A cable conduit ends beside a robot's elbow and needs a holder there. Take the housing's flat front face as datum, with sideways and upward distances from the forearm's axis.

The conduit's fitting has an M50 thread and a collar 60 across. Its axis runs sideways, 44 mm in front of the face and 153 above the forearm's axis, and the collar seats 84 to the side, facing inward. A lock nut 60 across flats and 7 thick goes on the outward side. The housing has two M8 threads, 116 to the side, at heights of 107 and 128.

Keep clear of the forearm's round flange and the pad under it, 252 across, which stand up to 24 in front of the face. As the elbow moves, the conduit tugs with up to 100 N along the fitting's axis. The holder sits in the open, in oil mist. 300 a year are needed.

The fitting's seat stands square to the housing face, so one sheet with one bend joins them. It is laser cut from S235 of 3.04 mm, bent to an inner radius of 3, and painted black.

The foot is 42 high and has two 9 mm holes for the M8 screws. The leg starts at the same height, 84 mm to the side, and its lower inner corner clears the forearm's flange by 2 mm. It then widens into a round ear of 36 radius about the fitting. The hole is 50.5, which leaves 10.75 mm of rim under the collar and the nut.

A tug of 100 N acts 42.5 mm from the foot. On a section of 42 x 3.04 that gives 4250 / 64.7 = 66 MPa, under a third of the yield strength.

CAD program (OpenSCAD, mm):

```openscad
// Fitting bracket, drawn where it sits on the housing, with the elbow's axis as origin.
// The housing's front face is x = 254, and the forearm's axis is y = 0, z = 245. X points forward, Z up, and Y to the right as one faces the front.

$fn = 96;
eps = 0.5;

CLEARANCE = 9;  // ISO 273 hole for M8

SHEET = 3.04;
EAR_X = 254;
FITTING_AT = [298, 398];
FITTING_Y = 84;
FITTING_THREAD = 50;
BRACKET_SHEET = SHEET;
BRACKET_BEND = 3;
FITTING_FOOT = [FITTING_Y + 48, 342, 384];  // the foot's end in y and its edges in z
FITTING_LEG = 36;  // the leg's radius
FITTING_BOLTS = [[FITTING_Y + 32, 352], [FITTING_Y + 32, 373]];  // y and z

end = FITTING_FOOT[0];
low = FITTING_FOOT[1];
high = FITTING_FOOT[2];
bend = BRACKET_SHEET + BRACKET_BEND;

// The bracket's leg, from its bend outward, in x and z of the elbow housing.
module fitting_leg() {
    root = EAR_X + bend;
    difference() {
        hull() {
            polygon([[root, high], [root, low], [root + 12, low]]);
            translate(FITTING_AT) circle(FITTING_LEG, $fn = 192);
        }
        translate(FITTING_AT) circle(FITTING_THREAD / 2 + 0.25, $fn = 192);
    }
}

// The foot and its bend, in x and y, running on a little into the leg.
module foot_profile() {
    translate([EAR_X, FITTING_Y]) {
        translate([0, bend]) square([BRACKET_SHEET, end - FITTING_Y - bend]);
        translate([bend, bend]) intersection() {
            difference() {
                circle(bend);
                circle(BRACKET_BEND);
            }
            translate([-bend, -bend]) square(bend);
        }
        translate([bend, 0]) square([eps, BRACKET_SHEET]);
    }
}

difference() {
    union() {
        translate([0, 0, low]) linear_extrude(high - low) foot_profile();
        translate([0, FITTING_Y + BRACKET_SHEET, 0]) rotate([90, 0, 0])
            linear_extrude(BRACKET_SHEET) fitting_leg();
    }
    for (spot = FITTING_BOLTS)
        translate([EAR_X - eps, spot[0], spot[1]]) rotate([0, 90, 0])
            cylinder(d = CLEARANCE, h = BRACKET_SHEET + 2 * eps);
}
```
